- Outer skin of an outdoor cabinet's side, including the corner post beside the door. The same piece is to fit left and right.
- Extent: 900 mm deep; 1,825 mm high, from the plinth up to a flat top frame.
- From the outer face and the cabinet's front:
  - The door lies flush with the front and is 25 mm deep. Its edge runs 49 mm in and needs 4 mm of clearance.
  - The front frame, a flat plate, has its face 30 mm back and runs to the wall's inner face.
  - The rear frame, 3 mm thick, has its back at 898.5 mm and its edge 5 mm in. The wall must lap over it.
- Foam is glued to the inner face.
- Load: half of 1,200 N of snow, from above. Door hinges pull on the front frame close by.
- Full sun, rain, -40 to +55 °C, IP55.
- Quantity: 400 a year.

Skin and door post come from one sheet, so the front corner has no seam to leak. The wall is 1.5 mm galvanised steel, laser cut and folded three times, then welded into the body and powder coated. The zinc protects the steel where the coat gets scratched.

From the side it turns 45 mm across the front, then 30 mm back to the front frame. This leaves the door its 4 mm of clearance. With the front frame behind it the fold becomes a closed box of 45 x 30 mm, which stiffens the frame beside the hinges.

At the rear a 30 mm return laps over the rear frame. The bends have an inside radius of 3 mm, so the frame's edge, 3.5 mm from the wall, clears the curve.

There are no holes, and the section is constant over the full 1,825 mm. Turned upside down, a left wall is therefore a right wall, and one batch serves both.

CAD program (FreeCAD, mm):

```python
"""Side wall."""

import math

import FreeCAD as App
import Part
from FreeCAD import Vector

SKIN = 1.5
PANEL_R = 3
WIDTH = 1680
DEPTH = 900
PLINTH_H = 205
WALL_TOP = 2030
WALL_H = WALL_TOP - PLINTH_H
RECESS_X = 795
RECESS_D = 30
Z = Vector(0, 0, 1)


def bend(before, corner, after, r):
    """The start, middle and end of the arc that rounds a corner."""
    u = (before - corner).normalize()
    v = (after - corner).normalize()
    half = u.getAngle(v) / 2
    reach = r / math.tan(half)
    middle = corner + (u + v).normalize() * (r / math.sin(half) - r)
    return corner + u * reach, middle, corner + v * reach


def folded(line, t, r):
    """The section of a folded sheet. The metal lies to the left of the line."""
    line = [Vector(x, y, 0) for x, y in line]
    ways = [(b - a).normalize() for a, b in zip(line, line[1:])]
    turns = list(zip([ways[0], *ways], [*ways, ways[-1]]))
    far = [p + Z.cross(a + b) * (t / (1 + a.dot(b))) for p, (a, b) in zip(line, turns)]

    near_side, far_side = [(line[0],)], [(far[0],)]
    for i in range(1, len(line) - 1):
        a, b = turns[i]
        near_r, far_r = (r + t, r) if a.cross(b).z > 0 else (r, r + t)
        near_side.append(bend(line[i - 1], line[i], line[i + 1], near_r))
        far_side.append(bend(far[i + 1], far[i], far[i - 1], far_r))
    near_side.append((line[-1],))
    far_side.append((far[-1],))

    corners = near_side + far_side[::-1]
    edges = []
    for corner, following in zip(corners, corners[1:] + corners[:1]):
        if len(corner) == 3:
            edges.append(Part.Arc(*corner).toShape())
        edges.append(Part.LineSegment(corner[-1], following[0]).toShape())
    return Part.Face(Part.Wire(edges))


post = WIDTH / 2 - RECESS_X
section = folded([(30, DEPTH), (0, DEPTH), (0, 0), (post, 0), (post, RECESS_D)], SKIN, PANEL_R)
wall = section.translated(Z * (-WALL_H / 2)).extrude(Z * WALL_H)

result = wall
Part.show(result)
```
